- Joins a servo's turning side to the next link of a 2 kg walking robot, at hips, knees, ankles, shoulders and elbows.
- Datum: the servo's axis, midway between its two output discs.
- Disc faces at ±25.25 mm along the axis. Each has four M2 threads on a 14 mm circle and a centre screw with a head up to 7 mm across. The idle disc can give way by 0.5 mm toward the servo; its centre screw, whose head is flush with it, can't.
- The servo body turns between the discs: 20 mm wide, 9.5 mm long on one side of the axis and 30.5 mm on the other.
- The next link bolts on in a plane 23 mm from the axis. It may be an identical part at 90°, a disc with the same four threads, or a plate drilled on a 7 mm grid. M2 screws and 2.5 mm spring pins (holes 2.5 to 2.6 mm) are used.
- At the ankle, the foot's plate lies 13 mm from the axis.
- Torque: up to 0.95 N m steady, 2.94 N m if blocked.
- 28,000 a year.

At 28,000 a year a progressive die pays: it pierces, countersinks, bends and cuts off the part. The sheet is 2 mm 5052 aluminium, bent to a U at 2 mm inside radius, tumbled and powder coated.

The cheeks are 50.7 mm apart inside, before coating, and 24 mm wide. Their 12 mm end radius leaves 1 mm above the foot. Countersunk screws centre each cheek on its disc, so the 7.2 mm eye only clears the centre screw.

The 50.7 mm gives the cheeks room for their coat. Bent to the 50.5 mm across the discs, they would be left with 50.3 to 50.4 mm between them, as each takes 0.05 to 0.1 mm of powder. The idle disc gives way to that, but its centre screw doesn't, and would catch the cheek by 0.1 to 0.2 mm as the fork slides on. From 50.7 mm the coat leaves 50.5 to 50.6 mm, and the cheeks' screws draw in the last 0.1 mm.

The web has 14 holes on a 7 mm grid round another eye, so one pattern takes a crossed fork, a disc or a plate. They are cut at 2.7 mm; the coat brings them to the pin's size. The web's inner face is 21 mm from the axis, 8.4 mm beyond the sweep of the servo's short end, which leaves room for bolt heads.

Torque twists the web. At the row of three holes next to the driven cheek, which carries all of it, 3 × 950 / (15.9 × 2²) = 45 MPa. A blocked hip gives 139 MPa by the same sum, above the sheet's shear yield of about 110, so that case must be tested.

The part in FreeCAD (millimetres):

```python
"""Fork."""

import math

import FreeCAD as App
import Part
from FreeCAD import Vector

WHITE_T = 2  # sheet
M2_HOLE = 2.4
COAT_ROOM = 0.2  # between the cheeks and in a pin's hole, for the powder on both sides
HORN_PCD = 14
HORN_FACE, IDLER_FACE = 26.5, -24
HORN_HOLES = [(HORN_PCD / 2, 0), (0, HORN_PCD / 2), (-HORN_PCD / 2, 0), (0, -HORN_PCD / 2)]
FORK_W, FORK_REACH, FORK_EYE = 24, 23, 7.2
CHEEK_SINK_D = 3.7
FORK_SPAN = HORN_FACE - IDLER_FACE + COAT_ROOM + 2 * WHITE_T
GRID = HORN_PCD / 2
WEB_HOLES = [(i * GRID, j * GRID) for i in range(-2, 3) for j in range(-1, 2) if i or j]
DOWEL_D = 2.5
WEB_HOLE = DOWEL_D + COAT_ROOM  # as cut: 0.05 to 0.1 of powder leaves the 2.6 to 2.5 that an ISO 8752 pin asks for


def channel(width, depth, t):
    """Section of a bent channel by its outside sizes: the web lies on y = 0, the legs run up +y."""
    w = width / 2
    c = w - 2 * t  # centre of the bends, at y = 2 * t
    k = math.sqrt(0.5)

    def bend(side, r):
        return Part.Arc(
            Vector(side * (c + r), 2 * t, 0),
            Vector(side * (c + r * k), 2 * t - r * k, 0),
            Vector(side * c, 2 * t - r, 0),
        ).toShape()

    edges = [
        Part.makeLine(Vector(-w, depth, 0), Vector(-w, 2 * t, 0)),
        bend(-1, 2 * t),
        Part.makeLine(Vector(-c, 0, 0), Vector(c, 0, 0)),
        bend(1, 2 * t),
        Part.makeLine(Vector(w, 2 * t, 0), Vector(w, depth, 0)),
        Part.makeLine(Vector(w, depth, 0), Vector(w - t, depth, 0)),
        Part.makeLine(Vector(w - t, depth, 0), Vector(w - t, 2 * t, 0)),
        bend(1, t),
        Part.makeLine(Vector(c, t, 0), Vector(-c, t, 0)),
        bend(-1, t),
        Part.makeLine(Vector(-w + t, 2 * t, 0), Vector(-w + t, depth, 0)),
        Part.makeLine(Vector(-w + t, depth, 0), Vector(-w, depth, 0)),
    ]
    return Part.Face(Part.Wire(edges))


section = channel(FORK_SPAN, FORK_REACH + FORK_W, WHITE_T)
section.Placement = App.Placement(
    Vector(-FORK_REACH, -FORK_W / 2, 0),
    App.Rotation(Vector(0, 0, 1), Vector(1, 0, 0), Vector(0, 1, 0), "XYZ"),
)
fork = section.extrude(Vector(0, FORK_W, 0))

r = FORK_W / 2
outline = Part.Wire([
    Part.Arc(Vector(0, -r, -FORK_SPAN), Vector(r, 0, -FORK_SPAN), Vector(0, r, -FORK_SPAN)).toShape(),
    Part.makeLine(Vector(0, r, -FORK_SPAN), Vector(-FORK_REACH, r, -FORK_SPAN)),
    Part.makeLine(Vector(-FORK_REACH, r, -FORK_SPAN), Vector(-FORK_REACH, -r, -FORK_SPAN)),
    Part.makeLine(Vector(-FORK_REACH, -r, -FORK_SPAN), Vector(0, -r, -FORK_SPAN)),
])
fork = fork.common(Part.Face(outline).extrude(Vector(0, 0, 2 * FORK_SPAN)))

holes = [Part.makeCylinder(FORK_EYE / 2, 2 * FORK_SPAN, Vector(0, 0, -FORK_SPAN))]
for x, y in HORN_HOLES:
    holes.append(Part.makeCylinder(M2_HOLE / 2, 2 * FORK_SPAN, Vector(x, y, -FORK_SPAN)))

holes.append(Part.makeCylinder(FORK_EYE / 2, WHITE_T, Vector(-FORK_REACH, 0, 0), Vector(1, 0, 0)))
for z, y in WEB_HOLES:
    holes.append(Part.makeCylinder(WEB_HOLE / 2, WHITE_T, Vector(-FORK_REACH, y, z), Vector(1, 0, 0)))
fork = fork.cut(holes)

sinks = []
for side in (1, -1):
    for x, y in HORN_HOLES:
        # 90 degree countersink: as deep as its radius
        sinks.append(Part.makeCone(CHEEK_SINK_D / 2, 0, CHEEK_SINK_D / 2,
                                   Vector(x, y, side * FORK_SPAN / 2), Vector(0, 0, -side)))
fork = fork.cut(sinks)

result = fork.removeSplitter()
Part.show(result)
```
